The cap closes the air cylinder of a robot gripper from below and stops its piston. It lies on the robot's flat plate, which is the datum for heights.
- Housing: lower face at 6 mm, outside diameter 125, mouth 97.
- Housing threads: six M5, radius 55, every 60° from 0°.
- Passing through: M8 bolts, radius 56, at 30, 150 and 270°; 8 mm dowels, radius 55.5, at 165 and 285°.
- Piston: its rim stops at 10.5 mm, and its hub then reaches down to 3.5 mm. The hub is 48 mm across at its foot and widens at 45° to 62 mm at the rim. Outside 88 mm the rim's underside lies 1 mm higher.
- Air under the piston enters through the mouth's wall at 13°, height 11.2, and must lift a piston at rest.
- Two ducts, radius 54.9, at 13 and 47°, need M5 ports below.
- Slots open outward: 8.1 wide from radius 56 at 90 and 210°; two of 4.2, 20 mm either side of the 90° line, 56.3 out.
- 8 bar; 400 a year.

A round plate with a spigot is lathe work, so it is turned from 6061-T6 on both sides, then drilled and notched on the mill and hard anodised.

The 6 mm flange carries countersunk M5 screws, sunk 0.2 mm so that the cap lies flat on the plate. The spigot is 96.92 mm, with an O-ring groove at 8.3 mm.

Its top is a ring from 74 mm outward, and the piston lands there. Inside the ring the face drops 1.1 mm, then falls at 45° to a floor 3 mm thick, which clears the hub by 0.5 mm. At 8 bar that 49 mm floor sees 0.75 × 0.8 × 24.5² / 3² = 40 MPa even without the plate's support.

A resting piston would cover the ring and shut off the air. An 8 mm wide notch at 13° leads it across and under.

The model, in build123d:

```python
"""Cap."""

from math import atan2, cos, degrees, hypot, radians, sin
from build123d import *

ARMS = (90, 210, 330)
BAYS = (30, 150, 270)
PORT_BAY = BAYS[0]
SWITCH_ARMS = ARMS[:2]
EDGE = 0.5
SMALL_EDGE = 0.3
CLEARANCE = {2.5: 2.9, 3: 3.4, 4: 4.5, 5: 5.5, 8: 8.5}
SUNK_HEAD = 2.24  # ISO 10642: head diameter over thread diameter
BARREL_D = 125
CAP_T = 6
MOUNT_R = 56
MOUNT_HOLE_D = CLEARANCE[8]
DOWEL_D = 8
DOWEL_R = 55.5
DOWEL_ANGLES = (165, 285)
MOUTH_D = 97
CAP_GROOVE_D = 94.7
CAP_GROOVE_W = 2
CAP_RING_Z = 8.3
SPIGOT_Z, SPIGOT_PLAY = 10.5, 0.08
STOP_RING_D, CAP_FACE_Z, CAP_FLOOR_Z = 74, 9.4, 3
AIR_NOTCH_W, AIR_NOTCH_R = 8, 42.3
CAP_SCREW = 5
CAP_SCREW_R = 55
CAP_SCREW_SINK = 0.2
CAP_SCREWS = range(0, 360, 60)
HUB_D = 48
PISTON_GAP = 0.5
PORT_Y = 16
DUCT_X = 52.5
DUCT_R, DUCT_ANGLE = hypot(DUCT_X, PORT_Y), degrees(atan2(PORT_Y, DUCT_X))
OPEN_ANGLE, CLOSE_ANGLE = PORT_BAY - DUCT_ANGLE, PORT_BAY + DUCT_ANGLE
PLUG = 5
SWITCH_X = 56
SWITCH_SLOT_W = 8.1
MAGNET_SLOT_D = 4.2
MAGNET_SLOT_X = 56.3
MAGNET_SLOT_Y = 20


def polar(r, angle):
    return r * cos(radians(angle)), r * sin(radians(angle))


def underside(x, y, z):
    return Pos(x, y, z) * Rot(180, 0, 0)


def section(points):
    """A turned piece's half section, from (radius, height) points."""
    with BuildSketch(Plane.XZ, mode=Mode.PRIVATE) as half:
        Polygon(*points, align=None)
    return half.sketch


def open_slots(width, x, y, angles):
    """Round-ended slots that run outward from x, y to either side of the radial line at each angle."""
    with BuildSketch(mode=Mode.PRIVATE) as slots:
        with Locations([Rot(0, 0, angle) * Pos(x + 10, side) for angle in angles for side in {y, -y}]):
            SlotCenterToCenter(20, width)
    return slots.sketch


rim, spigot = BARREL_D / 2, (MOUTH_D - SPIGOT_PLAY) / 2
groove = CAP_RING_Z - CAP_GROOVE_W / 2, CAP_RING_Z + CAP_GROOVE_W / 2
floor = HUB_D / 2 + PISTON_GAP
with BuildPart() as cap:
    revolve(section([
        (0, 0), (rim - EDGE, 0), (rim, EDGE), (rim, CAP_T - SMALL_EDGE), (rim - SMALL_EDGE, CAP_T), (spigot, CAP_T),
        (spigot, groove[0]), (CAP_GROOVE_D / 2, groove[0]), (CAP_GROOVE_D / 2, groove[1]), (spigot, groove[1]),
        (spigot, SPIGOT_Z - EDGE), (spigot - EDGE, SPIGOT_Z), (STOP_RING_D / 2, SPIGOT_Z), (STOP_RING_D / 2, CAP_FACE_Z),
        (floor + CAP_FACE_Z - CAP_FLOOR_Z, CAP_FACE_Z), (floor, CAP_FLOOR_Z), (0, CAP_FLOOR_Z)]), Axis.Z)
    # The notch lets air under the piston while it rests on the stop ring
    with BuildSketch(Plane.XY.offset(CAP_FACE_Z)):
        SlotCenterPoint(polar(STOP_RING_D / 2, OPEN_ANGLE), polar(AIR_NOTCH_R, OPEN_ANGLE), AIR_NOTCH_W)
    extrude(amount=SPIGOT_Z, mode=Mode.SUBTRACT)
    extrude(open_slots(SWITCH_SLOT_W, SWITCH_X, 0, SWITCH_ARMS), CAP_T, mode=Mode.SUBTRACT)
    extrude(open_slots(MAGNET_SLOT_D, MAGNET_SLOT_X, MAGNET_SLOT_Y, ARMS[:1]), CAP_T, mode=Mode.SUBTRACT)
    with Locations([underside(*polar(CAP_SCREW_R, angle), 0) for angle in CAP_SCREWS]):
        CounterSinkHole(CLEARANCE[CAP_SCREW] / 2, SUNK_HEAD * CAP_SCREW / 2 + CAP_SCREW_SINK, CAP_T, 90)
    with Locations([underside(*polar(MOUNT_R, angle), 0) for angle in BAYS]):
        Hole(MOUNT_HOLE_D / 2, CAP_T)
    with Locations([underside(*polar(DOWEL_R, angle), 0) for angle in DOWEL_ANGLES]):
        Hole(CLEARANCE[DOWEL_D] / 2, CAP_T)
    with Locations([underside(*polar(DUCT_R, angle), 0) for angle in (OPEN_ANGLE, CLOSE_ANGLE)]):
        Hole(PLUG / 2, CAP_T)

result = cap.part
```
